A robotic mower's hood snaps onto four studs, each on a stiff coil spring that leans when the mower bumps into something. Design the stud. Heights in mm above the lid, with the stud upright.

- The spring is 11 inside and 16 outside, and ends at height 27.
- A pin through the spring holds the stud down. It has an M3 thread, 9 long, above a shoulder at height 23.5.
- The hood's rubber socket takes an 11 mm ball, centred at height 47. Its lip is 9.2 across and lies 3.1 below the centre.
- The hood stays level while the stud leans 19.5 degrees any way.
- A rubber boot grips the stud with a collar, 19 across when slack, from height 26.5 to 30.6, and hooks over it with a lip of 15.
- Pull: 100 N when the hood is torn off. Side push: 22 N.
- 80,000 a year, outdoors.

The ball turns in rubber at every bump, so I want a slippery, tough plastic that takes a thread: acetal, injection moulded.

The neck is the compromise. At 6.4 mm it leaves the ball 36 degrees from the axis. Add the lean of 19.5 and it reaches 55 degrees, just inside the socket's lip at 56. A thicker neck would press on the lip. Its section round the core is about 29 mm², so 100 N pulls with only 3.5 MPa.

Below, a cone widens to 9.6 mm and stands on a collar 20 mm across and 3.5 high. This covers the spring's end, stretches the boot by 1 mm and gives its lip an edge to hook over. A 10.7 mm spigot with a lead-in enters the coil and ends on the pin's shoulder.

A core pin runs up into the ball, which leaves it less thick, so that it sinks less. The lower part of that hole is drilled and tapped M3 to 10.5 mm, 1.5 deeper than the pin goes.

The model, in FreeCAD:

```python
"""Ball stud."""

import math
import FreeCAD as App
import Part
from FreeCAD import Vector

SPIGOT_D = 10.7
SPIGOT_L = 3.5
COLLAR_D = 20
BEND_SPRING_Z, MOUNT_BALL_Z, MOUNT_BALL_D = (7, 27), 47, 11
TIE_THREAD = 9
TIE_SHOULDER = BEND_SPRING_Z[1] - SPIGOT_L


def tan(degrees):
    return math.tan(math.radians(degrees))


def peg(at, z0, z1, d, draft=1.0):
    """A round boss or core pin, d across at z0, that narrows toward z1."""
    base, axis, high = Vector(at[0], at[1], z0), Vector(0, 0, z1 - z0), abs(z1 - z0)
    return Part.makeCone(d / 2, d / 2 - high * tan(draft), high, base, axis) if draft else Part.makeCylinder(d / 2, high, base, axis)


STUD_TAPPED, STUD_DRILLED, STUD_CORE = TIE_THREAD + 1.5, TIE_THREAD + 3, (2.5, MOUNT_BALL_Z + 2)  # M3; the cored hole's diameter and end
tapped = True

seat, r, ball = BEND_SPRING_Z[1], SPIGOT_D / 2, MOUNT_BALL_D / 2
neck = MOUNT_BALL_Z - math.sqrt(ball ** 2 - 3.2 ** 2)
points = [(0, MOUNT_BALL_Z + ball), (0, TIE_SHOULDER), (r - 0.8, TIE_SHOULDER), (r, TIE_SHOULDER + 1.2), (r, seat), (COLLAR_D / 2, seat), (COLLAR_D / 2, seat + 3.5), (4.8, seat + 3.6), (3.2, neck)]
outline = Part.makePolygon([Vector(x, 0, z) for x, z in points])
arc = Part.Arc(Vector(3.2, 0, neck), Vector(ball, 0, MOUNT_BALL_Z), Vector(0, 0, MOUNT_BALL_Z + ball)).toShape()
profile = Part.Face(Part.Wire(outline.Edges + [arc]))
stud = profile.revolve(Vector(0, 0, 0), Vector(0, 0, 1), 360)
stud = stud.cut(peg((0, 0), TIE_SHOULDER - 1, STUD_CORE[1], STUD_CORE[0], 0.6))
if tapped:
    for d, deep in ((3, STUD_TAPPED), (STUD_CORE[0], STUD_DRILLED)):
        stud = stud.cut(peg((0, 0), TIE_SHOULDER - 1, TIE_SHOULDER + deep, d, 0))

result = stud.removeSplitter()
Part.show(result)
```
